At each front corner of a test machine's deck, a small hand control lets a standing operator steer the axes and start a test; the case is its housing. It stands on a metal base of 116 x 165 mm, whose top and middle are the datum, and is held from below by 2.9 mm self-tapping screws at (±51, ±75.5). It must hold a joystick for a 22.3 mm hole, with a 40 mm bezel, and a push button for a 16.3 mm hole, with a 19 mm bezel; both reach 26 mm below their panel's outer face, and their leads leave through the base at (0, 10). Hands press on it with up to 50 N, indoors. Yearly need: 120.

The case is a hollow shell with posts and a sloped top, and 120 a year don't justify a mould. I print it in PA12 powder and paint it. The open underside lets the controls' nuts in and the powder out.

The rear half is 46 mm high. Under its 3 mm top, the 26 mm deep controls leave 20 mm above the base for their leads. The front half is only 26 mm high, so the heel of the hand can rest in front of the lever. A short slope joins the two.

Joystick and button sit side by side, 57 mm apart, which leaves 27.5 mm between their bezels for a thumb. The bezel and the nut clamp the wall and spread the hand's push.

Four 9 mm posts rise from the base to the top and merge with the side walls. A round post alone shuts off a blind gap in its corner, about 1 mm wide and 23 mm deep in front or 43 mm at the rear, which stays packed with powder. So a 3 x 3 mm bar as tall as the post, sunk 0.5 mm into both walls, fills each gap solid. The posts' 2.3 mm pilot holes, 11 mm deep, take the screws. Corners have 3 mm radii, upper edges 1 mm.

The model, in CadQuery:

```python
"""Joystick case."""

import cadquery as cq

OPERATOR_HOLE = 22.3
POD_W = 116
POD_D = 165
POD_R = 3
POD_LOW, POD_HIGH, POD_SLOPE, POD_WALL = 26, 46, (-8, 10), 3
STICK_AT, BUTTON_AT = (-22, 46), (35, 46)
POD_SCREWS = [(x, y) for x in (-51, 51) for y in (-75.5, 75.5)]


def pod_section(wall):
    half, lean = POD_D / 2 - wall, 0.45 * wall
    return [(-half, 0), (half, 0), (half, POD_HIGH - wall), (POD_SLOPE[1] + lean, POD_HIGH - wall), (POD_SLOPE[0] + lean, POD_LOW - wall), (-half, POD_LOW - wall)]


part = (
    cq.Workplane("YZ")
    .polyline(pod_section(0)).close()
    .extrude(POD_W / 2, both=True)
    .edges("|Z").fillet(POD_R)
    .edges().filter(lambda e: e.BoundingBox().zmin > 1).fillet(1)
)
cavity = (
    cq.Workplane("YZ")
    .polyline(pod_section(POD_WALL)).close()
    .extrude(POD_W / 2 - POD_WALL, both=True)
)
part = part.cut(cavity)

for x, y in POD_SCREWS:
    height = (POD_HIGH if y > 0 else POD_LOW) - POD_WALL
    post = cq.Workplane("XY").center(x, y).circle(9 / 2).extrude(height)
    # fills the corner behind the post, where powder would stay
    corner = (
        cq.Workplane("XY")
        .center(x + (3 if x > 0 else -3), y + (3 if y > 0 else -3))
        .box(3, 3, height, centered=(True, True, False))
    )
    part = part.union(post).union(corner)

screw_holes = cq.Workplane("XY").pushPoints(POD_SCREWS).circle(2.3 / 2).extrude(11)
top = cq.Workplane("XY").workplane(offset=POD_HIGH)

result = (
    part.cut(screw_holes)
    .copyWorkplane(top)
    .pushPoints([STICK_AT]).hole(OPERATOR_HOLE, POD_WALL)
    .copyWorkplane(top)
    .pushPoints([BUTTON_AT]).hole(16.3, POD_WALL)
)
```
